Two of these line the prongs of a bottle holder on a robot arm, one on each side. The prongs are flat, 18 mm wide and 77 mm apart, and the bottle is 66 mm in diameter, lying across them. Measured along the prong from its foot's inner face, the bottle's centre comes at 33.5 mm, the bend's curve ends at 6 mm and the prong ends at 94 mm. The bottle is pushed in from the open end by hand, must stay put when full (0.53 kg) while the arm pours, and must come out again without tools. Each side should press with 20 to 40 N and not scratch. 8,000 pieces a year.

Between bottle and prong there is (77 − 66)/2 = 5.5 mm. A soft piece thicker than this grips by its own squeeze, so the prongs need no moving parts. I choose firm microcellular urethane foam, 8 mm thick at the middle and squeezed by 2.5 mm. I expect about 30 N, to be tested; two pads then hold 5.2 N of bottle with friction of only 0.09.

The face has a hollow 22 mm wide with the bottle's own 33 mm radius, so the bottle settles in one place. Its rounded crests stand 1.8 mm above the hollow's floor and keep the bottle from sliding out. From each crest a ramp falls to 4 mm at the end, which lets the bottle ride in and out. Corners are rounded by 1.5 mm.

The pad is 50 mm long and fits between the bend and the prong's end. The profile is die-cut through 12 mm sheet, which gives the pad's width, and the flat back is glued on.

CAD program (build123d, mm):

```python
"""Fork pad. Firm microcellular urethane, about 30 N on the bottle, which rides over a ramp into the hollow; y = 0 is its glued back."""

import math
from build123d import *

PAD_L = 50
PAD_W = 12
PAD_T = 8
PAD_END_T = 4
PAD_HOLLOW = 22
BOTTLE_D = 66
Z_UP = (0, 0, 1)

r = BOTTLE_D / 2
crest = PAD_T + r - math.sqrt(r * r - PAD_HOLLOW ** 2 / 4)
with BuildPart() as pad:
    with BuildSketch() as sketch:
        with BuildLine():
            RadiusArc((-PAD_HOLLOW / 2, crest), (PAD_HOLLOW / 2, crest), -r)
            Polyline((PAD_HOLLOW / 2, crest), (PAD_L / 2, PAD_END_T), (PAD_L / 2, 0), (-PAD_L / 2, 0), (-PAD_L / 2, PAD_END_T), (-PAD_HOLLOW / 2, crest))
        make_face()
        fillet(sketch.vertices(), 1.5)
    extrude(amount=PAD_W, dir=Z_UP)

result = pad.part
```
